Overhung 25 mm pins carry the light rods of a robot arm, and their ends need retainers. On the rod's side it holds the inner rings of two 6005 ball bearings, which measure 25 to 32 mm across and stand 0.3 mm past the pin's end; the outer ring beside them turns and must stay free. On the root side it draws the pin into its 25 mm boss, at the tightest in a recess 36 mm across. In one place it keeps a strut's eye on its pin instead. The pin's ends may be tapped 11 mm deep. Side forces are small, but the joints swing at every cycle and nothing may work loose. With eight in each arm, that makes 2,400 a year in a dry hall.

One disc can do both jobs if it covers the inner ring and nothing more: 32 mm across, which also leaves 2 mm all round in the 36 mm recess.

A single middle screw could be turned loose by a joint that swings all day. Three M5 on a 13.6 mm circle can't be, as the disc is then unable to turn on the pin. That circle leaves over 3 mm between the screw heads and keeps them inside the pin's 25 mm.

It is 4 mm thick. The rings stand 0.3 mm proud, so the disc bears on them first and grips them as the screws draw up.

I laser-cut it from C45 sheet, with the holes in the same cut, then tumble and zinc-plate it. No turning is needed, which helps at 2,400 a year.

The model, in build123d:

```python
"""Pin washer."""

import math
from typing import NamedTuple
from build123d import *

UP = (0, 0, 1)
LEFT = (0, 1, 0)
FORE = (1, 0, 0)
PITCH = {3: 0.5, 4: 0.7, 5: 0.8, 6: 1, 8: 1.25, 10: 1.5, 12: 1.75, 16: 2, 20: 1.5}  # M20 is the fine thread of panel fittings
CLEAR = {3: 3.4, 4: 4.5, 5: 5.5, 6: 6.6, 8: 9, 10: 11, 12: 13.5, 16: 17.5}
SINK = {4: 8, 5: 10, 6: 11, 8: 15, 10: 18, 12: 20}
REAMED = 0.2


class Holes(NamedTuple):
    """A pattern of holes, entering the xy plane of place from its +z side."""
    place: Location
    spots: list
    d: float
    deep: float
    kind: str = "drill"  # drill, ream, tap or countersink
    through: bool = True
    sink: tuple = (0, 0)  # counterbore: across, deep
    point: float = 0  # the cone that the drill leaves, over its diameter


def at(point, way=UP, turn=0):
    """A place whose z points along way, and whose x points forward where it can."""
    way = Vector(way).normalized()
    ahead = Vector(LEFT) if abs(way.Y) < 1e-9 and abs(way.X) > 1e-9 else Vector(FORE) - way * way.X
    return Location(Plane(point, x_dir=ahead, z_dir=way)) * Rot(0, 0, turn)


def polar(r, angle, centre=(0, 0)):
    return (centre[0] + r * math.cos(math.radians(angle)), centre[1] + r * math.sin(math.radians(angle)))


def ring(r, count, start=0):
    return [polar(r, start + 360 * k / count) for k in range(count)]


def clear(place, spots, size, deep, sunk=0):
    return Holes(place, spots, CLEAR[size], deep, sink=(SINK[size], sunk) if sunk else (0, 0))


def level(z, way=UP):
    return at((0, 0, z), way)


def chamfered(profile):
    """The corners (r, z) of a turned profile whose points may carry a chamfer as a third number."""
    points = []
    for before, here, after in zip(profile[-1:] + profile[:-1], profile, profile[1:] + profile[:1]):
        for other in (before, after) if len(here) > 2 else ():
            share = here[2] / math.dist(here[:2], other[:2])
            points.append((here[0] + (other[0] - here[0]) * share, here[1] + (other[1] - here[1]) * share))
        points += [here] if len(here) == 2 else []
    return points


def spun(profile):
    return Solid.revolve(Face(Wire.make_polygon([(r, 0, z) for r, z in chamfered(profile)])), 360, Axis.Z)


def turn(profile, place=Location(), mode=Mode.ADD):
    add(spun(profile).moved(place), mode=mode)


def tube(inner, outer, z0, z1, edge=0):
    """The profile of a plain ring, by its diameters."""
    lead = (edge,) if edge else ()
    return [(inner / 2, z0), (outer / 2, z0, *lead), (outer / 2, z1, *lead), (inner / 2, z1)]


def stairs(steps, lead=0):
    """The profile of a stepped hole under z = 0."""
    profile, top = [(0, 0)], 0
    for across, deep in steps:
        profile += [(across / 2 + lead, 0), (across / 2, -lead)] if lead and not top else [(across / 2, -top)]
        profile.append((across / 2, -deep))
        top = deep
    return profile + [(0, -top)]


def drill(*patterns):
    for h in patterns:
        steps = [h.sink] * bool(h.sink[0]) + [(h.d, h.deep)]
        if h.kind == "tap" and not h.through:
            steps.append((h.d - PITCH[h.d], h.deep + 2 * PITCH[h.d]))
        if h.kind == "ream" and not h.through and not h.point:
            steps.append((h.d - REAMED, h.deep + 1))
        profile = stairs([(h.d, h.deep)], (h.sink[0] - h.d) / 2) if h.kind == "countersink" else stairs(steps)
        hole = spun([*profile[:-1], (0, profile[-1][1] - h.point * steps[-1][0])])
        add([hole.moved(h.place * Pos(*spot)) for spot in h.spots], mode=Mode.SUBTRACT)


def plain(profile, *patterns):
    """A turned piece with its holes."""
    with BuildPart() as piece:
        turn(profile)
        drill(*patterns)
    return piece.part


WASHER_D, WASHER_THICK, WASHER_RING = 32, 4, ring(6.8, 3, 90)
WASHER_HOLES = clear(level(WASHER_THICK), WASHER_RING, 5, WASHER_THICK)

result = plain(tube(0, WASHER_D, 0, WASHER_THICK), WASHER_HOLES)
```
